Your part links a robot's shoulder to its elbow and houses the elbow drive. Datum: the elbow barrel's mouth, z = 0, on the drive's axis. The forearm turns in front of the mouth, and its rubber lip wipes the mouth's face at Ø112 to 114.

The drive is Ø110 to z = 40, then Ø93, then a Ø95 board to z = 130. It seats at z = 40 with twelve M4 screws on Ø102, the first at 15°, and a 4 mm pin 50.7 mm out at 180°. Its cap, Ø117, sits on a plane through z = 104.5 that rises 20° towards +x. Four M3 pillars on Ø102 stand at z = 113 (±45°) and 88 (±135°).

The shoulder's socket is Ø135, on an axis along x at z = 60, with its floor at x = 393 and the end of its lip at x = 378. Sixteen M4 screws enter radially at x = 384, the first 11.25° from a 4 mm pin 61.5 mm out towards +z. A Ø153 rubber band covers x = 363 to 388; on your part it sits on Ø149.

Bending reaches 430 Nm. Wires run inside. 500 a year.

Bending of 430 Nm over nearly 400 mm asks for a wide, thin tube. I make it Ø117, as wide as the elbow's barrel, with a 4.25 mm wall. Its section modulus is 41 cm³, so the stress is 10.5 MPa, and the width also gives stiffness.

Tube and barrel are one sand casting in A356. A bolted joint between them would add a seam to seal, and milling from solid would start with a 28 kg block.

Over 65 mm near the shoulder the tube flares to Ø153, to meet the band and housing there. The end is a thick-walled spigot, turned 0.12 mm under the socket's diameter, with radial M4 threads and a rebate for an O-ring.

The gear's pocket leaves only 3 mm of barrel wall. That is enough, because the drive bolts to a 10 mm shoulder behind it and the gear doesn't touch the pocket.

CAD program (CadQuery, mm):

```python
"""Upper arm."""

import math
import cadquery as cq

UPPER_ARM = 480
PITCH = 0.7  # of the coupling's screws
LEAD_IN = 0.5
EDGE = 0.3
COUPLING_PLAY = 0.06
REAMING, REAMER_ROOM = 0.2, 0.6
WALL = 4.25

# The coupling: a spigot in a socket, clocked by a pin and drawn home by countersunk radial screws under a band.
# Radii; z = 0 at the link's root, x = 380 on this arm, and the socket's floor lies below.
SKIN = 76.5
GAP = 8
RIM = 74.5  # the band's seat on a link
LIP = 71
SOCKET = 67.5
FLOOR = -13
SCREW, SCREW_LENGTH, SCREWS = 4, 12, 16
PIN, PIN_CIRCLE = 4, 61.5
CORD = 1.5
REBATE = 2.2  # for the O-ring
LIP_END = 2
PIN_LENGTH = 8
SPIGOT_THREAD = SCREW_LENGTH - (LIP - SOCKET) + 0.9

# The elbow's housing: z = 0 at its mouth, +z toward the cap, +x toward the link
BARREL = 58.5
MIDDLE = 60  # from the mouth to the axis of the link
CROTCH, FLANK = 6, 26  # blend in the crotches, on the flank
SEAM = 44.5  # above the middle of the T, on the axis
SEAM_SLANT = 20
CAP_SCREW_CIRCLE, CAP_SCREW = 51, 3
PILLARS = [(45, 68, 15), (135, 63, 35), (225, 63, 35), (315, 68, 15)]  # angle, seat above the middle of the T, length down to the casting's boss
GEAR_OUTER = 55
GEAR_END = 12 + 18.7 + 3.3  # ring, race and flange
FIXED_CIRCLE, FIXED_SCREW = 51, 4
GEAR_SCREWS = 12
CARRIER = 46.5
CARRIER_FLANGE = 6
CARRIER_PIN = (4, 50.7)  # diameter, and distance from the axis
CARRIER_PIN_ANGLE = 180
SHOULDER = GEAR_END + CARRIER_FLANGE
SHOULDER_WIDTH = 10

LARGE_STUB = 92
UPPER_BAND, UPPER_FLARE = 25, 68
UPPER_ROOT = UPPER_ARM - LARGE_STUB - GAP
BAND_END = UPPER_ROOT + GAP - UPPER_BAND
COLLAR = 3
COLLAR_START = LIP_END + 0.5
CORED, CAST_ROUND = 2, 2.5  # what a cored bore leaves for the cutter; inside corners
BOSS, BOSS_HEIGHT, BOSS_STOCK, BOSS_REACH, BOSS_ROOM = 4.5, 7, 1.5, 14, 0.8  # cast under the cap's screws
SPOT_RUN_OUT = 2  # a pillar's seat runs out over the boss's free sides


def turned(points, angle=360):
    """Half a section in the XZ plane, turned about Z. A corner is (r, z), (r, z, chamfer) or (r, z, "R", radius)."""
    corners = [p[:2] for p in points]
    sketch = cq.Sketch().polygon([*corners, corners[0]])
    for r, z, *edge in points:
        if edge:
            corner = sketch.reset().vertices(cq.NearestToPointSelector((r, z, 0)))
            sketch = corner.fillet(edge[1]) if edge[0] == "R" else corner.chamfer(edge[0])
    return cq.Workplane("XZ").placeSketch(sketch.reset()).revolve(angle)


def polar(radius, angle, z=0):
    return (radius * math.cos(math.radians(angle)), radius * math.sin(math.radians(angle)), z)


def drilled(body, diameter, depth, places):
    """Holes that go down from their places."""
    drill = cq.Solid.makeCylinder(diameter / 2, depth, dir=cq.Vector(0, 0, -1))
    return body.cut(cq.Compound.makeCompound([drill.moved(p) for p in places]))


def tee(branch, wall=0, low=-12, high=2.5 * MIDDLE):
    """The barrel and a branch of the same diameter, blended. branch: a solid about the X axis."""
    r, far = BARREL - wall, 2 * BARREL
    slope = (r + CROTCH + wall - FLANK) / r
    reach = FLANK + slope * far

    def prism(points):
        return cq.Workplane("XZ").polyline(points).close().extrude(far, both=True)

    def crotch(side, way):
        """A quarter of a blend: arcs across the crotch that widen toward the flank."""
        angles = [math.radians(3 * k) for k in range(31)]
        rows = []
        for a in angles:
            w, y = r * math.cos(a), side * r * math.sin(a)
            blend = FLANK + (slope - 1) * w
            rows.append([
                cq.Vector(w + blend * (1 - math.cos(b)), y, way * (w + blend * (1 - math.sin(b))))
                for b in angles
            ])
        return cq.Face.makeSplineApprox(rows, tol=1e-4, minDeg=3, maxDeg=8)

    barrel = cq.Workplane(origin=(0, 0, low - MIDDLE)).circle(r).extrude(high - low)
    barrel = barrel.cut(prism([(0, FLANK), (far, reach), (far, -reach), (0, -FLANK)]))
    branch = branch.cut(prism([(FLANK, 0), (reach, far), (-far, far), (-far, -far), (reach, -far)]))
    faces = barrel.faces("|Z or %CYLINDER").vals() + branch.faces("|X or (not %PLANE)").vals()

    mid = FLANK * (1 - math.sqrt(0.5))
    for side in (-1, 1):
        faces += [crotch(side, way) for way in (-1, 1)]
        flank = (
            cq.Workplane("XZ", origin=(0, side * r, 0))
            .moveTo(0, FLANK)
            .threePointArc((mid, mid), (FLANK, 0))
            .threePointArc((mid, -mid), (0, -FLANK))
            .close()
        )
        faces.append(cq.Face.makeFromWires(flank.val()))

    # sewn at a thousandth of the size, so that edges within a micron of each other join
    small = cq.Compound.makeCompound(faces).scale(0.001)
    shell = cq.Shell.makeShell(small.Faces()).scale(1000)
    return cq.Workplane(obj=cq.Solid.makeSolid(shell).moved(cq.Location((0, 0, MIDDLE))))


def branch(outline):
    """A solid about the X axis. outline: from the barrel's axis outward, (x, r) points, or a list of two points and their tangents for a spline."""
    profile = cq.Workplane("XZ")
    for step in outline:
        if isinstance(step, list):
            start, end, *tangents = step
            profile = profile.lineTo(*start).spline([end], tangents=tangents, includeCurrent=True)
        else:
            profile = profile.lineTo(*step)
    return profile.lineTo(outline[-1][0], 0).close().revolve(360, (0, 0, 0), (1, 0, 0))


def barrel_rings():
    """What the core leaves in a barrel: stock round the gear, and the shoulder ring with a fillet to the far wall."""
    pad, wall = GEAR_OUTER + 0.5 - CORED, BARREL - WALL + 0.15
    front, back = SHOULDER - CORED, SHOULDER + SHOULDER_WIDTH
    rim = max(wall + 1.5, GEAR_OUTER + 2.5)
    stock = turned([
        (pad, -8), (BARREL + 12, -8), (BARREL + 12, SHOULDER), (pad - 3, SHOULDER),
        (pad - 3, front + 0.15), (pad, front + 0.15, "R", 2),
    ])
    passage = cq.Workplane("YZ", origin=(0, 0, MIDDLE)).circle(wall + 0.55).extrude(2 * BARREL)
    shoulder = turned([(CARRIER - CORED, front, "R", 1), (rim, front), (rim, back), (CARRIER - CORED, back, "R", 1)])
    far_wall = turned([
        (wall - 3, back - 1), (wall + 1, back - 1), (wall + 1, back + 3), (wall, back + 3),
        (wall, back - 0.15, "R", 2), (wall - 3, back - 0.15),
    ], 170).rotate((0, 0, 0), (0, 0, 1), 95)
    return stock.cut(passage).union(shoulder).union(far_wall)


def cap_boss(angle, z):
    """What the core leaves under a pillar of the cap. Each boss fans out to the wall, so that the core lifts out of its box."""
    first, last = sorted((angle, 90 if angle < 180 else 270))
    fan = [(0, 0), polar(BOSS_REACH, first - 5)[:2], polar(BOSS_REACH, last + 5)[:2]]
    return (
        cq.Workplane(origin=polar(CAP_SCREW_CIRCLE, angle, z - BOSS_HEIGHT))
        .polyline(fan)
        .close()
        .offset2D(BOSS)
        .extrude(BOSS_HEIGHT + BOSS_STOCK)
        .faces("|Z")
        .edges()
        .fillet(1)
    )


def flare(wall, tube):
    end = BAND_END - COLLAR + wall / 4
    return [(end - UPPER_FLARE + COLLAR, tube), (end, SKIN - wall), (1, 0), (1, 0.55)]


def link_skin():
    collar, spigot = UPPER_ROOT - COLLAR_START + CORED, SOCKET + CORED
    return tee(branch([
        (0, BARREL),
        flare(0, BARREL),
        (collar, SKIN),
        [(collar + 0.5, spigot + CAST_ROUND), (collar + 0.5 + CAST_ROUND, spigot), (0.1, -1), (1, 0)],
        (UPPER_ROOT - FLOOR + CORED, spigot),
    ]))


def link_room(core_print=5):
    tube, bore = BARREL - WALL, SOCKET - SPIGOT_THREAD - 5
    core = branch([
        (0, tube),
        flare(WALL + 0.5, tube),
        [(BAND_END, SKIN - WALL - 0.5), (UPPER_ROOT - COLLAR_START, bore), (1, 0), (1, 0)],
        (UPPER_ROOT - FLOOR + core_print, bore),
    ])
    room = tee(core, WALL, low=-15 - core_print, high=2.5 * MIDDLE + core_print).cut(barrel_rings())
    for angle, seat, length in PILLARS:
        room = room.cut(cap_boss(angle, MIDDLE + seat - length))

    far_foot = MIDDLE + PILLARS[1][1] - PILLARS[1][2]

    def joins_far_wall(edge):
        center = edge.Center()
        return (
            center.x < 0
            and far_foot - BOSS_HEIGHT - 0.5 < center.z < far_foot + BOSS_STOCK + 0.5
            and all(abs(math.hypot(p.x, p.y) - tube) < 1e-3 for p in (edge.startPoint(), edge.endPoint()))
        )

    return room.edges().filter(joins_far_wall).fillet(2)  # the elbow's two bosses in the crotch's blend are rounded by hand in the core box


arm = link_skin().cut(link_room())

# What the cutter takes from the barrel: the room for the gear, the shoulder and the carrier's seat
gear_room, back = GEAR_OUTER + 0.5, SHOULDER + SHOULDER_WIDTH + 1
arm = arm.cut(turned([
    (0, -20), (BARREL + 12, -20), (BARREL + 12, 0), (gear_room, 0), (gear_room, SHOULDER),
    (CARRIER, SHOULDER, LEAD_IN), (CARRIER, back), (0, back),
]))

# The cap's seam
slant = math.radians(SEAM_SLANT)
seam_plane = cq.Plane((0, 0, MIDDLE + SEAM), (math.cos(slant), 0, math.sin(slant)), (-math.sin(slant), 0, math.cos(slant)))
arm = arm.cut(cq.Workplane(seam_plane).rect(200, 200).extrude(100))

# the drive passes the bosses, however the core lay
arm = arm.cut(cq.Workplane(origin=(0, 0, MIDDLE)).circle(CARRIER + BOSS_ROOM).extrude(2 * MIDDLE))

# Seats and screws of the cap's pillars
for angle, seat, length in PILLARS:
    z = MIDDLE + seat - length
    spot_face = cq.Workplane(origin=polar(CAP_SCREW_CIRCLE - SPOT_RUN_OUT, angle, z)).circle(CAP_SCREW + 1 + SPOT_RUN_OUT).extrude(20)
    screw = cq.Workplane(origin=polar(CAP_SCREW_CIRCLE, angle, z)).circle(CAP_SCREW / 2).extrude(-BOSS_HEIGHT - 0.5)
    arm = arm.cut(spot_face).cut(screw)

# The gear's screws and the carrier's pin, through the shoulder
arm = arm.cut(
    cq.Workplane(origin=(0, 0, SHOULDER))
    .polarArray(FIXED_CIRCLE, 180 / GEAR_SCREWS, 360, GEAR_SCREWS)
    .circle(FIXED_SCREW / 2)
    .extrude(SHOULDER_WIDTH + 0.5)
)
arm = arm.cut(
    cq.Workplane(origin=polar(CARRIER_PIN[1], CARRIER_PIN_ANGLE, SHOULDER))
    .circle((CARRIER_PIN[0] + 0.03) / 2)
    .extrude(SHOULDER_WIDTH + 0.5)
)

# The spigot, from its face to its outside. The O-ring in the rebate passes the screw holes untouched, and is squeezed against the socket's floor.
root = cq.Location(cq.Plane((UPPER_ROOT, 0, MIDDLE), (0, 0, 1), (-1, 0, 0)))
step, high = SOCKET - REBATE, FLOOR + 0.8 * CORD
root_cut = turned([
    (0, FLOOR), (step, FLOOR), (step, high), (SOCKET - COUPLING_PLAY, high, LEAD_IN),
    (SOCKET - COUPLING_PLAY, COLLAR_START), (RIM, COLLAR_START, EDGE), (RIM, UPPER_BAND - GAP),
    (SKIN + 3, UPPER_BAND - GAP), (SKIN + 3, FLOOR - 10), (0, FLOOR - 10),
])
arm = arm.cut(root_cut.val().moved(root))

# Tapped holes for the coupling's screws
screws = [
    root
    * cq.Location((0, 0, 0), (0, 0, 1), 360 / SCREWS * (k + 0.5))
    * cq.Location((SOCKET, 0, -GAP / 2))
    * cq.Location((0, 0, 0), (0, 1, 0), 90)
    for k in range(SCREWS)
]
arm = drilled(arm, SCREW, SPIGOT_THREAD, screws)
arm = drilled(arm, SCREW - PITCH, SPIGOT_THREAD + 3 * PITCH, screws)

# Reamed hole for the pin
pin = [root * cq.Location((PIN_CIRCLE, 0, FLOOR)) * cq.Location((0, 0, 0), (1, 0, 0), 180)]
arm = drilled(arm, PIN - 0.02, PIN_LENGTH / 2, pin)
arm = drilled(arm, PIN - REAMING, PIN_LENGTH / 2 + REAMER_ROOM, pin)

result = arm
```
